The furnace's outer cover is one sheet of 0.61 stainless over top and sides. Screws hold it at the rear only. At the front its edge must be held down on the front frame without any visible fastener, and that is this part's job.

The frame's flange is 0.91 thick and reaches 14 back from the frame's face; the cover lies flat on its outside. The flange's bend takes up the front 1.8 of that depth. The assembler lowers the cover about 10 behind its place and slides it forward, so the part has to find the flange blind. It is fixed to the cover's inner face. Two go on the 519 wide top and one on each side, which is 278 high. We need 800 a year.

The clip is a strip with a step in it: one half lies on the cover, the other passes behind the flange. I make it from the cover's own 0.61 stainless 304, so the two spot-weld well. It is laser cut, then joggled and flared.

The foot is 12 wide, enough for a row of welds. The joggle lifts the tongue by 0.91, the flange's own thickness, so the cover has no play to rattle in. The tongue runs flat for 5 past the flange's edge. Over the next 3 it flares away by 1, which leads it on when the cover slides forward. Its whole reach of 8 stays clear of the flange's bend and within the 10 of slide.

Each clip is 180 long. Two of them hold 360 of the 519 top edge, so the thin sheet has little free length in which to lift.

The model, in build123d:

```python
"""Wrap clip. Joggled strip that hooks the wrap under the front frame's flange; the origin is on the wrap at that flange's edge"""

from build123d import *

T_WRAP = 0.61
T_FRAME = 0.91
CLIP_W, CLIP_FOOT, CLIP_JOGGLE, CLIP_GRIP, CLIP_REACH, CLIP_FLARE = 180, 12, 2, 5, 8, 1
Z = Vector(0, 0, 1)


def outline(points, plane=Plane.XY):
    """A sketch through points (u, v), or (u, v, corner radius)."""
    with BuildSketch(plane) as sketch:
        Polygon(*[p[:2] for p in points], align=None)
        for u, v, r in (p for p in points if len(p) == 3):
            fillet(sketch.vertices().sort_by_distance((u, v, 0))[0], r)
    return sketch.sketch


def prism(points, length, plane=Plane.XY, mode=Mode.ADD):
    extrude(outline(points, plane), length, dir=plane.z_dir, mode=mode)


def folded(path, t, r=None):
    """The section of a sheet whose middle follows path; a third number is that bend's inside radius."""
    spots, sides = [Vector(*p[:2]) for p in path], ([], [])
    for k, spot in enumerate(spots):
        before = (spot - spots[k - 1] if k else spots[1] - spot).normalized()
        after = (spots[k + 1] - spot).normalized() if k + 1 < len(spots) else before
        mitre = Z.cross(before + after) / (1 + before.dot(after))
        turn, inside = before.cross(after).Z, path[k][2] if len(path[k]) == 3 else r or t
        for side, way in zip(sides, (1, -1)):
            p = spot + mitre * (way * t / 2)
            side.append((p.X, p.Y, inside if turn * way > 0 else inside + t) if abs(turn) > 1e-6 else (p.X, p.Y))
    return sides[1] + sides[0][::-1]


foot, tongue, knee = T_WRAP / 2, T_FRAME + T_WRAP / 2, -1 - CLIP_JOGGLE
path = [(knee - CLIP_FOOT, foot), (knee, foot), (knee + CLIP_JOGGLE, tongue), (CLIP_GRIP, tongue), (CLIP_REACH, tongue + CLIP_FLARE)]
with BuildPart() as clip:
    prism(folded(path, T_WRAP), CLIP_W, Plane.XZ.offset(-CLIP_W / 2))

result = clip.part
```
